In a survey quadcopter's body, two horizontal frame plates lie 24 mm apart. Near each side they need a support that also holds the plastic side wall and the electronics tray above. The datum is the vertical screw axis at mid-height.

- Below: an M3 screw enters 6 mm through the lower plate.
- Above: the M3 stud of a tray standoff enters 4 mm on the same axis.
- Side wall: its inner face stands 4 mm outboard of the axis. Two M2.5 screws enter 6 mm through it, 6 mm along the wall from the axis and 6 mm above and below mid-height.
- Load: a quarter of a 0.15 kg tray at 10 g, about 4 N.
- Room: 12 mm inboard from the wall. Along the wall, a cable grommet begins 11.6 mm from the axis on the side of the M2.5 screws.
- The same piece must fit all four corners; 600 a year.

With only 4 N to carry, the screws set the size. An 8 × 14 mm aluminium bar, sawn to 24 mm, spaces the plates by its cut length and needs only drilling and tapping.

The vertical hole is threaded from both ends, so that screw and stud share one axis. It sits 3 mm to one side of the bar's middle, and the two M2.5 holes sit 3 mm to the other. That leaves over 3 mm of metal between the crossing threads and keeps the bar 1.6 mm short of the grommet.

At 8 mm wide, the bar gives the wall screws their full 6 mm of thread. The M2.5 holes run right through, and everything is symmetrical about mid-height. The post can therefore be turned over or round for any corner, and one drilling jig is enough.

CAD program (FreeCAD, mm):

```python
"""Side post. The origin is the bar's middle; the brief's datum, the vertical screw axis at mid-height, is at x = 0, y = -3. y runs along the wall."""

import FreeCAD as App
import Part
from FreeCAD import Vector

SIDES = (1, -1)
BLOCK_H = 24
POST_W, POST_L, POST_Y, POST_SCREW_Y = 8, 14, 30.5, 27.5
WALL_SCREW_Y, WALL_SCREW_DZ = 33.5, 6

post = Part.makeBox(POST_W, POST_L, BLOCK_H, Vector(-POST_W / 2, -POST_L / 2, -BLOCK_H / 2))
post = post.cut(Part.makeCylinder(1.5, BLOCK_H, Vector(0, POST_SCREW_Y - POST_Y, -BLOCK_H / 2)))
for s in SIDES:
    post = post.cut(Part.makeCylinder(1.25, POST_W, Vector(-POST_W / 2, WALL_SCREW_Y - POST_Y, s * WALL_SCREW_DZ), Vector(1, 0, 0)))

result = post
Part.show(result)
```
